An orbital shaker's table runs on three cranks of 12.7 mm throw, and each crank needs a weight opposite its stud. Together they balance the 15 kg table and half the 34 kg design load: 32 × 12.7 = 406 kg mm, or about 135 kg mm each.

Measure from the crank's axis and the underside of its web. The web is a disc 70 mm across and 10 mm thick. It has two 6.6 mm holes, 18 mm from the axis on the side away from the stud and 19 mm to either side of the centre line. Below the web the shaft is 32 mm in diameter, and the weight goes on from its lower end.

Fixed bolt heads stand 24.5 mm below the web. The crank axes are 225 mm apart, and neighbouring weights must never touch, even when turned separately during assembly.

At 500 rpm each weight pulls outwards with 52.4² × 0.135 = 370 N. We need 900 a year.

A half-disc puts most of its metal far from the axis, on the side where it counts. The radius is 110 mm, because two full sweeps must fit between axes 225 mm apart.

At that radius, 20 mm of steel gives 2/3 × 110³ × 20 × 7.85 × 10⁻⁶ = 139 kg mm. The hub takes back 3, which leaves 136. Aluminium of the same size would give only about 47. The 20 mm also clears the bolt heads below by 4.5 mm.

The hub, 64 mm across, closes round the shaft with a 32.5 mm bore. If the screws worked loose, the weight could shift sideways by 0.25 mm but not fly off. It could still sink 4.5 mm and strike the bolt heads, so the screws go in with medium thread locker.

Two M6 threads meet the web's holes. The corners have 5 mm radii.

The outline is laser-cut from S235 plate, then drilled, tapped and zinc-plated. No face needs a bearing fit, so nothing is turned or ground.

The part in build123d (millimetres):

```python
"""Counterweight."""

from build123d import *

CUT = Mode.SUBTRACT


def grid(us, vs, centre=(0, 0)):
    return [(centre[0] + u, centre[1] + v) for v in vs for u in us]


SHOULDER_D = 32
WEIGHT_R = 110
WEIGHT_T = 20
WEIGHT_HOLES = grid((-18,), (-19, 19))


def holes(plane, d, points, reach=10):
    with Locations(plane), Locations(*points):
        Cylinder(d / 2, 2 * reach, mode=CUT)


with BuildPart() as p:
    with BuildSketch() as s:
        Circle(WEIGHT_R)
        split(bisect_by=Plane.YZ, keep=Keep.BOTTOM)
        Circle(32)
        fillet(s.vertices().filter_by(lambda v: abs(v.X) < 0.1), 5)
        Circle(SHOULDER_D / 2 + 0.25, mode=CUT)
    extrude(amount=-WEIGHT_T)
    holes(Plane.XY, 6, WEIGHT_HOLES, WEIGHT_T)

result = p.part
```
